Extraction duct, wafer saw: it takes wet mist from the cutting chamber straight back through the machine and out of its rear panel, where the site's hose, which has its own support, is clamped on.

All distances run backward from the chamber's back wall, along the duct's axis. A stainless spigot 76.2 mm across stands out to 40 mm, with a weld round its root. The rear panel's outer face is at 673.5 mm and has a hole of 84.2 mm. The hose and its clamp need 40 mm beyond that face.

The spigot alone carries the duct. It must not rest on the painted edge of the panel's hole, as the panel lifts off for service. Frame posts stand beside the run, their faces 50 mm from the axis.

Inside there is slight suction, with water and silicon dust at room temperature. 150 a year, no moulds.

This is a straight run at room temperature with almost no pressure, so plain PVC pipe, sawn to length and bored out at its front end, is enough. It doesn't rust in the mist, and at 0.7 kg it is light enough to hang from the spigot.

82 mm pipe is stocked with a wall of 3 mm or more, so its bore is 76 mm at most and won't go over the spigot, which is 0.2 mm larger. The front 40 mm is therefore bored out to 76.4 mm, which leaves 0.1 mm round the spigot for adhesive and a wall of 2.8 mm there. The pipe starts 5 mm behind the wall, clear of the weld, and so overlaps the spigot by 35 mm. It is 708.5 mm long and ends at 713.5 mm, which gives the hose its 40 mm.

The outside is 82 mm. That leaves 1.1 mm all round in the panel's hole and 9 mm to the posts, but only if the pipe is held central while the adhesive sets. Loose on the spigot, it droops at the panel by 0.1 + 0.2 / 35 x 633.5 = 3.7 mm, and so lies on the hole's edge. The panel therefore goes on before the adhesive sets, and 1 mm shims centre the pipe in the hole until it has set. Over the 673.5 mm behind the spigot the pipe sags by wL⁴/8EI = 0.0102 x 673.5⁴ / (8 x 3000 x 582,000) = 0.15 mm. The rest of the gap is for the give of the chamber's sheet wall, which is still to be tested.

CAD program (OpenSCAD, mm):

```openscad
// Mist duct. z = 0 is its front end, 5 mm behind the chamber's back wall, and z runs backward.

$fn = 96;

BACK_Y = 1003;
SHEET = 1.5;
STUB_Y = BACK_Y + 40;  // drains and exhausts stand out of the rear panels, for the site's hoses and clamps

PAN_Y = [-30, 331];
WALL_Y = PAN_Y[1] - 2 * SHEET;
DUCT_D = 76.2;
PIPE_BORE = 76;  // stock pipe 82 x 3
SOCKET_L = 40;  // the front end is bored out so deep, to go over the spigot

length = STUB_Y - WALL_Y - SHEET - 5;
eps = 0.1;

module duct() {
    difference() {
        cylinder(r = DUCT_D / 2 + 2.9, h = length);
        translate([0, 0, -eps])
            cylinder(r = PIPE_BORE / 2, h = length + 2 * eps);
        translate([0, 0, -eps])
            cylinder(r = DUCT_D / 2 + 0.1, h = SOCKET_L + eps);
    }
}

duct();
```
